Springs in a can balance the weight of a robot's arm. A rod joins the spring piston inside the can to an eye on the arm.

Measure from the piston's inner seat, positive towards the eye.

- Piston: M30x2 thread from 0 to -30 mm; a 40 mm socket from 0 to +10 mm.
- Guides: two PTFE-lined bushes of 40 mm bore, at 384 to 404 mm and 454 to 474 mm when the arm is upright.
- Eye: its end face at 475 mm, with an M30x2 thread 41 mm deep.
- The rod moves out by 212 mm and back with each full swing of the arm.
- Pull: 13.5 kN upright, 30.5 kN fully out.
- Both ends must tighten against a firm stop and never work loose.
- Dry running, workshop dust.
- 400 pieces a year.

The rod is always in tension, so buckling is no concern. Its diameter follows from the bushes: 39.96 mm, ground between the shoulders at 0 and 475 mm. With the rod 212 mm out, the bushes still run on that ground length.

At each end the rod steps down to M30x2, and the step is the shoulder that piston and eye tighten against, with strong thread locker. The rear end reaches right through the piston's 30 mm; the front one leaves about 5 mm free at the bottom of the eye's thread. The shoulder at the piston sits in the 40 mm socket, which keeps the two in line. The outer edges of both shoulders have a 1 mm x 45° chamfer. Left sharp, the front one would scrape the PTFE lining as the bushes slide on, and the rear one would catch on the radius that the tool leaves in the socket's corner, short of its firm stop. The chamfer clears a radius of up to 1 mm there. At the front it can't be longer: the front bush ends at 474 mm, so it still just runs on the full diameter.

A 27 mm undercut, 4 mm long, lets each thread run out before its shoulder. It is the weakest section: 30.5 kN / 573 mm² = 53 MPa. That leaves a wide margin for millions of strokes in 42CrMo4. The rod is 541 mm long, so it is turned against the tailstock, then threaded, ground and blackened.

CAD program (build123d, mm):

```python
"""Balancer rod, along x towards the eye. The piston's inner seat is at x = -154."""

import math
from collections import namedtuple
from build123d import *

J2_OUT = 312
CENTRE = (0, 0)
SLIP = 0.04
LEAD_IN = 0.5
Ring = namedtuple("Ring", "code bore outer width")  # bearings and seals
BUSH = Ring("ISO 3547", 40, 44, 20)
TRUNNION_X = -300
CRANK = 225
EYE_X = J2_OUT - CRANK - TRUNNION_X
EYE_NECK = 66
PISTON_X = (-184, -154)
ROD_THREAD = 30


def spot(axis, at, point):
    """The point (u, v) of a plane across an axis."""
    u, v = point
    return {"X": (at, u, v), "Y": (u, at, v), "Z": (u, v, at)}[axis]


def outline(corners):
    """A polygon of corners (u, v) or (u, v, radius)."""
    points = [c[:2] for c in corners]
    if sum(a[0] * b[1] - b[0] * a[1] for a, b in zip(points, points[1:] + points[:1])) < 0:
        points.reverse()
    with BuildSketch() as sketch:
        Polygon(*points, align=None)
        for u, v, radius in (c for c in corners if len(c) == 3 and c[2]):
            fillet(sketch.vertices().sort_by_distance((u, v, 0))[0], radius)
    return sketch.sketch


def turned(axis, profile, centre=CENTRE, mode=Mode.ADD):
    """Revolves a profile of (diameter, place along the axis), closed to the axis at both ends."""
    points = [(profile[0][1], 0), *[(at, d / 2) for d, at in profile], (profile[-1][1], 0)]
    origin, way = spot(axis, 0, centre), Vector(spot(axis, 1, CENTRE))
    plane = Plane(origin, way, way.cross(Vector(spot(axis, 0, (-1, 0)))))
    revolve((plane * outline(points)).faces(), Axis(origin, way), mode=mode)


def steps(start, *lands, lead=LEAD_IN):
    """The profile of a stepped shaft, from lands (diameter, end), with a chamfer at both ends."""
    profile, at = [], start
    for d, end in lands:
        profile += [(d, at), (d, end)]
        at = end
    run = math.copysign(lead, at - start)
    (first, _), (last, _) = profile[0], profile[-1]
    return [(first - 2 * lead, start), (first, start + run), *profile[1:-1], (last, at - run), (last - 2 * lead, at)] if lead else profile


with BuildPart() as part:  # M30x2 at both ends; piston and eye are tightened on its shoulders with strong thread locker
    turned("X", steps(PISTON_X[0], (ROD_THREAD, PISTON_X[1] - 4), (ROD_THREAD - 3, PISTON_X[1]), (BUSH.bore - SLIP, EYE_X - EYE_NECK), (ROD_THREAD - 3, EYE_X - EYE_NECK + 4),
                      (ROD_THREAD, EYE_X - 30), lead=1.5))
    # the shoulders' outer edges: the front one leads the bushes on, the rear one clears the radius in the corner of the piston's socket
    chamfer(part.edges().filter_by(GeomType.CIRCLE).sort_by(SortBy.RADIUS)[-2:], 1)

result = part.part
```
